- Holds a steel milk jug beside a robot's tool axis, so that rolling the wrist pours it or turns it upside down.
- Datum: tool face and axis; x outward, y up, z sideways toward the jug.
- Tool disc: front face at x = 18, 70 mm across; two M4 × 16 screws come through at y = 5.5 and 22, and reach in by up to 11 mm.
- Jug: a flat steel saddle, 44 × 20 mm, on its side, centred at x = 102, y = −20, lying on the plane z = 5. It has M4 threads at x = 87 and 117, and a 3.4 mm hole at x = 120, y = −14 for a 3 mm pin that makes the jug fit one way up.
- Load: 0.65 kg with milk. In a collision the wrist can push sideways at the jug with 147 N.
- Milk, rinse water. 300 a year.

The jug hangs lower than the disc's screws, so the blade has to step down between them. I mill that outline from 10 mm flat bar in 6061-T6, centred on z = 0, and paint it. The bar's face then lies at z = 5, where the saddle wants it.

The root is 33 mm high, from y = −6 to 27, round both disc screws. Slanted edges lead down to a pad 22 mm high behind the 20 mm saddle, and the blade never gets narrower than that.

A sideways push is the worst case: 147 N × 84 mm = 12.3 N m at the root, on 550 mm³, gives 22 MPa. The aluminium has plenty in hand; the two M4 screws in line are the weaker part.

Their threads are 12 mm deep. Two 4.5 mm holes pass the jug's screws from behind. A blind 3 mm hole, 7.5 mm deep and off the centre line, holds the pin.

CAD program (build123d, mm):

```python
"""Pitcher tongue."""

from build123d import *

INDEX_PIN = 3
INDEX_PIN_L = 10
INDEX_PIN_OUT = 2.5
CLEAR = {2: 2.2, 3: 3.4, 4: 4.5, 6: 6.6, 8: 9}
PITCH = {2: 0.4, 3: 0.5, 4: 0.7, 5: 0.8, 6: 1, 8: 1.25}
ADAPTER_L = 13
DISC_L = 5
TONGUE_ROOT = ADAPTER_L + DISC_L
TONGUE_T, TONGUE_SCREWS = 10, (-5.5, -22)  # screws from behind the disc
PITCHER_AT = 102
TAB_AT = -20
TAB_SCREWS = (-15, 15)
TAB_PIN = (18, 6)  # off the centre line, so that the pitcher fits one way up
DOWN = (Align.CENTER, Align.CENTER, Align.MAX)


def outline(points, plane=Plane.XZ):
    """A closed sketch. A third number is the radius of the arc that ends at that point, + clockwise."""
    with BuildSketch(plane, mode=Mode.PRIVATE) as sketch:
        with BuildLine():
            for a, b in zip(points, [*points[1:], points[0]]):
                RadiusArc(a[:2], b[:2], b[2]) if len(b) == 3 else Line(a[:2], b)
        make_face()
    return sketch.sketch


def holes(places, d, depth, above=0.0):
    with Locations(*[p * Pos(0, 0, above) for p in places]):
        Cylinder(d / 2, depth + above, align=DOWN, mode=Mode.SUBTRACT)


def tapped(places, d, depth):
    """Blind threads, drilled two pitches deeper."""
    holes(places, d, depth)
    holes(places, d - PITCH[d], depth + 2 * PITCH[d])


PITCHER_TONGUE = dict(edge=[(TONGUE_ROOT, -6), (38, -6), (60, TAB_AT - 11), (PITCHER_AT + 23, TAB_AT - 11), (PITCHER_AT + 23, TAB_AT + 11), (76, TAB_AT + 11), (34, 27), (TONGUE_ROOT, 27)],
                      bores=[(PITCHER_AT + x, TAB_AT, CLEAR[4]) for x in TAB_SCREWS], roots=[-y for y in TONGUE_SCREWS],
                      pins=[Pos(PITCHER_AT + TAB_PIN[0], TAB_AT + TAB_PIN[1], TONGUE_T / 2)])


def root_places(roots):
    return [Pos(TONGUE_ROOT, y, 0) * Rot(0, -90, 0) for y in roots]


def tongue(edge, bores, roots, pins=()):
    with BuildPart() as blade:
        extrude(outline(edge, Plane.XY), TONGUE_T / 2, both=True)
        for x, y, d in bores:
            holes([Pos(x, y, TONGUE_T / 2)], d, TONGUE_T)
        tapped(root_places(roots), 4, 12)
        for pin in pins:
            holes([pin], INDEX_PIN, INDEX_PIN_L - INDEX_PIN_OUT)
    return blade.part


result = tongue(**PITCHER_TONGUE)
```
